- Drives the forearm roll of a robot by a toothed belt, HTD 5M, 12 mm wide.
- Datum: the motor's flange face. Its shaft is 14 mm across and 28 mm long, with a 5 mm key that stands 9 mm from the centre. A 3 mm high pilot surrounds it.
- The belt runs from 12.2 to 24.2 mm above that face. A lid lies at 29 mm.
- The driven wheel has 54 teeth and must reach 2,450 rpm; the motor's limit is 5,000. More reduction than needed only adds noise. The driven wheel's flange guides the belt on the motor's side.
- The motor is fitted with this part already on it, through a 50 mm hole in an 8 mm plate.
- Motor torque: 1.27 N m, three times that for a second or two.
- 300 a year.

Everything has to pass the 50 mm hole. With 30 teeth the rim is 46.6 mm across and the flange 49.6 mm, so it just goes through; 31 teeth would not. The motor then turns 2,450 × 54 / 30 = 4,410 rpm, below its limit.

There is one flange, on the lid's side, because the other wheel guides the belt the other way. The toothed width is 14.2 mm for the 12 mm belt.

Peak torque puts only 3.8 / 0.0239 = 160 N on the belt, so 6061 aluminium is strong enough and keeps the inertia low. The blank is turned, then the tooth gaps and keyway are cut.

A 30 mm hub, 7 mm long, points to the motor and ends 0.5 mm above its pilot. An M4 set screw in it presses on the key. It is tightened on the bench, since the plate hides it afterwards.

CAD program (build123d, mm):

```python
"""J4 motor pulley.

z = 0 is the outer face of its flange, 26.5 mm above the motor's flange face, and z points to the motor.
"""

import math
from dataclasses import dataclass, replace
from build123d import *

CUT = Mode.SUBTRACT
APART = Mode.PRIVATE
UP = (0, 0, 1)
RIGHT = (0, 1, 0)
BACK = (1, 0, 0)
PITCH = {3: 0.5, 4: 0.7, 5: 0.8, 6: 1.0, 8: 1.25, 10: 1.5, 12: 1.75}
KEY_RISE = {3: 1.2, 5: 2, 6: 2.5}  # how far a DIN 6885 key of that width stands out of its shaft
BASE = Location()


def facing(origin, way, turn=0):
    """A place whose z points the given way."""
    return Plane(origin, x_dir=RIGHT if way[0] else BACK, z_dir=way).location * Rot(0, 0, turn)


def polar(radius, angle):
    return radius * math.cos(math.radians(angle)), radius * math.sin(math.radians(angle))


def ring(place, pcd, angles, z=0):
    return tuple(place * Pos(*polar(pcd / 2, a), z) for a in angles)


def spaced(count, first=0):
    return tuple(first + 360 * k / count for k in range(count))


def disc(u, v, radius):
    """An outline's round end, by its centre; the other entries are corners (u, v, radius)."""
    return u, v, radius, "centre"


def arcs_of(points, inset=0):
    """The arcs (start, middle, end) of a counter-clockwise outline; straight lines join them."""
    lines = []
    for a, b in zip(points, points[1:] + points[:1]):
        ra, rb = (p[2] if len(p) > 3 else 0 for p in (a, b))
        heading = math.atan2(b[1] - a[1], b[0] - a[0]) - math.asin((rb - ra) / math.dist(a[:2], b[:2]))
        lines.append(heading)
    arcs = []
    for k, p in enumerate(points):
        before, after = lines[k - 1], lines[k]
        turn = (after - before) % math.tau if len(p) > 3 and p[2] > 0 else (after - before + math.pi) % math.tau - math.pi
        radius, centre = math.copysign(p[2], turn), Vector(p[0], p[1])
        outward = [Vector(math.sin(before + turn * t), -math.cos(before + turn * t)) for t in (0, 0.5, 1)]
        if len(p) == 3:
            if radius - inset < 2 and turn > 0 and inset > 0:
                radius = inset + 2
            centre -= outward[1] * (radius / math.cos(turn / 2))
        arcs.append([centre + n * (radius - inset) for n in outward])
    return arcs


def outline(points, inset=0):
    """The sketch of an outline with rounded corners, drawn in by inset."""
    arcs, edges = arcs_of(points, inset), []
    for arc, following in zip(arcs, arcs[1:] + arcs[:1]):
        if (arc[0] - arc[2]).length > 1e-6:
            edges.append(Edge.make_three_point_arc(*arc))
        edges.append(Edge.make_line(arc[2], following[0]))
    return Face(Wire(edges))


def slab(sketch, height, draft=0.0, edge=0):
    """A sketch extruded along z, with draft and a rounded far edge."""
    solid = extrude(sketch, height, dir=UP, taper=draft, mode=APART).solid()
    return solid.fillet(edge, solid.faces().sort_by(Axis.Z)[-1].edges()) if edge else solid


def upright(sketch, z0, z1, draft=0.0, edge=0):
    """A plan (x, y) extruded from z0 to z1."""
    solid = slab(sketch, abs(z1 - z0), draft, edge)
    return Pos(0, 0, z0) * (solid if z1 > z0 else solid.mirror(Plane.XY))


def block(x0, x1, y0, y1, z0, z1):
    return Solid.make_box(abs(x1 - x0), abs(y1 - y0), abs(z1 - z0), Plane((min(x0, x1), min(y0, y1), min(z0, z1))))


def chamfered(profile):
    """(radius, z) corners of a turned profile given as (diameter, z) or (diameter, z, chamfer)."""
    corners, out = [Vector(p[0] / 2, p[1]) for p in profile], []
    for k, (p, here) in enumerate(zip(profile, corners)):
        sides = (corners[k - 1], corners[(k + 1) % len(corners)])
        out += [here + (q - here).normalized() * p[2] for q in sides] if len(p) > 2 else [here]
    return [(round(v.X, 4), round(v.Y, 4)) for v in out]


def turned(profile, place=BASE):
    """A profile revolved about the z of place."""
    half = Face(Wire.make_polygon([(r, 0, z) for r, z in chamfered(profile)]))
    return place * revolve(half, Axis.Z, mode=APART).solid()


def stepped(place, *steps):
    """A round core or boss through (diameter, z) steps."""
    return turned([(0, steps[0][1]), *steps, (0, steps[-1][1])], place)


@dataclass(frozen=True)
class Bolts:
    """A group of screws. Each place lies on the joint face, with z toward the head; grip is what the screw clamps."""

    size: int
    length: int
    grip: float
    places: tuple
    standard: str = "ISO4762"
    through: float = 0  # thickness of a wall that is tapped right through

    @property
    def depth(self):
        pitch = PITCH[self.size]
        return self.through + 2.5 * pitch if self.through else math.ceil(2 * (self.length - self.grip + 1.5 * pitch)) / 2

    @property
    def drilled(self):
        return self.depth + 2 * PITCH[self.size]

    def seen_from(self, place):
        return replace(self, places=tuple(place.inverse() * p for p in self.places))


def tap(*groups):
    for b in groups:
        core = b.size - PITCH[b.size]
        add([stepped(p, (core, -b.drilled), (core, -b.depth), (b.size, -b.depth), (b.size, 0.3)) for p in b.places], mode=CUT)


def keyway(width, top, z0, z1):
    """Cuts a hub's keyway on +x, for a DIN 6885 key that stands out to top."""
    add(block(0, top + 0.3, -width / 2 - 0.01, width / 2 + 0.01, z0, z1), mode=CUT)


def slot(u, v, width, travel):
    return outline([disc(u - travel / 2, v, width / 2), disc(u + travel / 2, v, width / 2)])


BELT_PITCH = 5
BELT_CORD = 0.57
GROOVE_D = 3.2
GROOVE_DEPTH = 2.1


def pulley_tip(teeth):
    return round(teeth * BELT_PITCH / math.pi - 2 * BELT_CORD, 2)


def cut_grooves(teeth, z0, z1):
    root = pulley_tip(teeth) / 2 - GROOVE_DEPTH + GROOVE_D / 2
    groove = upright(slot(root + 0.5, 0, GROOVE_D, 1), z0, z1)
    add([Rot(0, 0, a) * groove for a in spaced(teeth)], mode=CUT)


@dataclass(frozen=True)
class Motor:
    """An AC servo motor: flange face at z = 0, shaft toward +z, sockets toward +x."""

    frame: float
    pilot: float
    pilot_height: float
    pcd: float
    screw: int
    flange: float
    stator: float
    brake: float
    encoder: float
    encoder_size: float
    shaft: float
    shaft_length: float
    key: float  # DIN 6885
    socket: float
    end_screw: int = 0

    def bolts(self, place, length, through=0):
        return Bolts(self.screw, length, self.flange, ring(place * Rot(180, 0, 0), self.pcd, spaced(4, 45)), through=through)

    @property
    def key_top(self):
        return self.shaft / 2 + KEY_RISE[self.key]

    @property
    def power_socket(self):
        return Vector(self.frame / 2 + self.socket, 0, -self.stator + self.socket)

    @property
    def encoder_socket(self):
        return Vector(self.encoder_size / 2 + self.socket, 0, -self.stator - self.brake - self.encoder / 2)


J4_MOTOR = Motor(60, 50, 3, 70, 5, 7, 84, 28, 22, 56, 14, 28, 5, 12)


def set_screw(size, length, radius, tip, z):
    """A radial set screw on +x, from the surface at radius to its tip."""
    return Bolts(size, length, tip - radius, (facing((radius, 0, z), BACK),), "ISO4026", through=radius - tip)


J4_TEETH = (30, 54)
END_RECESS = (13, 3.5)  # in a driven pulley, for its end screw and washer


@dataclass(frozen=True)
class Pulley:
    """A small keyed pulley with one flange, at z = 0; its mate has the flange on the other side.

    One on a motor has a hub (diameter, length; negative beyond the flange) with a set screw on the key; a driven one is held to a shoulder by an end screw."""

    teeth: int
    bore: float
    key: float
    width: float
    hub: tuple = ()
    screw: int = 0
    flange: float = 1.8

    @property
    def key_top(self):
        return self.bore / 2 + KEY_RISE[self.key]

    @property
    def profile(self):
        tip, bore = pulley_tip(self.teeth), self.bore + 0.02
        rim = [(tip + 3, 0), (tip + 3, self.flange), (tip, self.flange), (tip, self.width)]
        if not self.hub:
            return [(bore, END_RECESS[1]), END_RECESS, (END_RECESS[0], 0), *rim, (bore, self.width, 0.3)]
        d, length = self.hub
        if length < 0:
            return [(bore, length, 0.3), (d, length, 0.3), (d, 0), *rim, (bore, self.width, 0.3)]
        return [(bore, 0, 0.3), *rim, (d, self.width), (d, self.width + length, 0.3), (bore, self.width + length, 0.3)]

    @property
    def set_screw(self):
        d, length = self.hub
        return set_screw(self.screw, self.screw + 2, d / 2, self.key_top, length / 2 + self.width * (length > 0))


J4_DRIVER = Pulley(J4_TEETH[0], J4_MOTOR.shaft, J4_MOTOR.key, 16, (30, 7), 4)
p = J4_DRIVER

with BuildPart() as part:
    add(turned(p.profile))
    cut_grooves(p.teeth, p.flange, p.width)
    keyway(p.key, p.key_top, -10, 30)
    if p.hub:
        tap(p.set_screw)

result = part.part
```
